The outgoing cable of each pole of a 160 A circuit breaker is bolted to a terminal that links it to the overload heater inside. With heights from the breaker's lower end and depths from the mounting plate, an M6 screw at height 11 mm clamps a lug or a bar up to 17 × 6 mm, under a 12 mm washer, against a face at depth 24.5 mm, while its nut bears at depth 22 mm; a 10 mm wide heater strip is joined to the back from height 20.5 to 29.4 mm, and from 17.5 mm upwards the terminal runs in a moulded slot 10.4 mm wide and between steel legs 10.5 mm apart. It carries 160 A without a break in 50 °C board air, next to a heater at about 130 °C, and 600,000 are needed a year.

Contact face and heater joint lie on opposite faces of one straight strip, so the terminal needs no bend. It is blanked from 2.5 mm copper ETP, the distance between the nut's seat and the contact face. Copper also leads the heater's warmth out into the cable.

The pad is 12 mm wide, so it backs the whole washer, and has a 6.4 mm hole for the M6 screw. It reaches 7.5 mm below the hole's centre, and its outer corners are chamfered.

Just before the moulded wall at 17.5 mm the strip steps down to 10 mm, which leaves 0.2 mm a side in the slot and 0.25 mm between the steel legs. That section is 25 mm² and carries 160/25 = 6.4 A/mm². From the hole to the inner end the loss, with the copper at 20 °C, is about 0.0175 × 0.0184/25 × 160² = 0.33 W, little beside the heater's. The heater can lap the back over 8.9 mm.

CAD program (OpenSCAD, mm):

```openscad
// Load terminal. y is the height from the breaker's lower end;
// z = 0 is the back, on the nut's seat, 22 mm from the mounting plate.

$fn = 96;

BAY = 17.5;
TERMINAL_Z = 11;
TERMINAL_HOLE = 6.4;
PAD_WIDE = 12;
PAD_END = 3.5;
PAD_CORNER = 1.4;
STRAP_T = 2.5;
TAIL_WIDE = 10;
HEATER_T = 2;
HEATER_R = 1.6;
HEATER_Z = 32;
HEATER_BEND = HEATER_R + HEATER_T / 2;  // the heater's bend starts this far below HEATER_Z, and the terminal ends there
HEATER_LAP = [20.5, HEATER_Z - HEATER_BEND];

eps = 0.01;

// Right-hand edge, from the chamfered pad end up to the tail
edge = [
    [PAD_WIDE / 2 - PAD_CORNER, PAD_END],
    [PAD_WIDE / 2, PAD_END + PAD_CORNER],
    [PAD_WIDE / 2, BAY - 0.5],
    [TAIL_WIDE / 2, BAY - 0.1],
    [TAIL_WIDE / 2, HEATER_LAP[1]]
];

module outline() {
    polygon(concat(
        edge,
        [for (i = [len(edge) - 1 : -1 : 0]) [-edge[i][0], edge[i][1]]]
    ));
}

difference() {
    linear_extrude(height = STRAP_T)
        outline();
    translate([0, TERMINAL_Z, -eps])
        cylinder(d = TERMINAL_HOLE, h = STRAP_T + 2 * eps);
}
```
